Each wrist joint of a robot arm is closed by a plastic cap. Dust and wiping fluids must be kept out of the seam.

1. The seam is flat and tilted 30 degrees from square to the joint's axis. Datum: where it crosses that axis.
2. The housing is 90 mm across up to 10.7 mm below the datum. From there its side curves inward with a 200 mm radius, into a cone of 9 degrees a side. The cut rim is therefore egg-shaped, about 100 x 89 mm, with a wall of 4 mm measured square to the skin.
3. With the cap screwed down, the gap is 0.8 mm. The cap's wall is 2.5 mm.
4. The cap comes off for service, and the seal must stay in place, also when the joint hangs upside down.
5. It shouldn't show as a dark line on a silver arm.
6. Cleaning is with water and alcohol. The joint's grease doesn't reach the seam.
7. 300 a year.

A flat seam allows a flat gasket. It is cut from 1 mm sheet, so the 0.8 mm gap squeezes it by a fifth. The sheet must be soft closed-cell EPDM sponge. The cap's wall presses on about 700 mm² of it, and at some 0.05 MPa that takes 35 N: enough to seal without bowing a plastic cap. Solid EPDM of 60 Shore A would need at least 4 MPa x 0.2 = 0.8 MPa, or 560 N, and would bow it.

EPDM stands water and alcohol. Its weakness is oil, which doesn't come here. Light grey sheet hides the seam. The sheet is self-adhesive, so the gasket stays on the housing when the cap is lifted, whichever way the joint hangs.

The outline follows the egg-shaped rim. Its outer edge lies 0.2 mm inside the skin, so it doesn't stand out when stuck on slightly askew. The inner edge follows the inside of the 4 mm wall.

At 300 a year a knife plotter cuts it straight from the drawing, without a punching die. A laser would char the edge, which is the part that shows. A round cord would need a groove in the rim.

The part in CadQuery (millimetres):

```python
"""Small cap gasket."""

import math
import cadquery as cq

R = 90 / 2  # the housing's outer radius
WALL, KNEE, TIP, LENGTH = 4, 115, 39, 153
SLANT = (110, 26)  # the seam between housing and cap: highest toward +x
GASKET_T = 1


def polar(r, angle):
    return r * math.cos(math.radians(angle)), r * math.sin(math.radians(angle))


def barrel_radius(z, inset):
    """The radius at height z of a joint's outside, which narrows toward the cap's end, or of the room that far inside it."""
    r, bend = R - inset, 200 - inset
    lean = math.atan2(R - TIP, LENGTH - inset - KNEE)
    run = bend * math.tan(lean / 2)
    if z <= KNEE - run:
        return r
    if z < KNEE + run * math.cos(lean):
        return r - bend + math.sqrt(bend**2 - (z - KNEE + run) ** 2)
    return r - (z - KNEE) * math.tan(lean)


def rim_line(inset):
    """Points round the slanted seam, that far inside the joint's skin, in the seam's plane."""
    slope = math.atan2(SLANT[1], R)
    points = []
    for k in range(24):
        x, y = polar(1, 15 * k)
        reach = R
        for _ in range(30):  # settles on the distance at which the ray meets the skin
            z = SLANT[0] + reach * x * math.sin(slope)
            reach = barrel_radius(z, inset) / math.hypot(x * math.cos(slope), y)
        points.append((reach * x, reach * y))
    return points


def cap_gasket():
    """Self-adhesive, on the housing's rim; it is drawn at its free thickness.
    It is drawn flat: the origin is the datum, z = 0 lies on the rim, and +x points to the rim's highest point."""
    outline = cq.Workplane("XY")
    for inset in (0.2, WALL):
        points = rim_line(inset)
        outline = outline.moveTo(*points[-2])
        for k in range(0, len(points), 2):
            outline = outline.threePointArc(points[k - 1], points[k])
        outline = outline.close()
    return outline.extrude(GASKET_T)


result = cap_gasket()
```
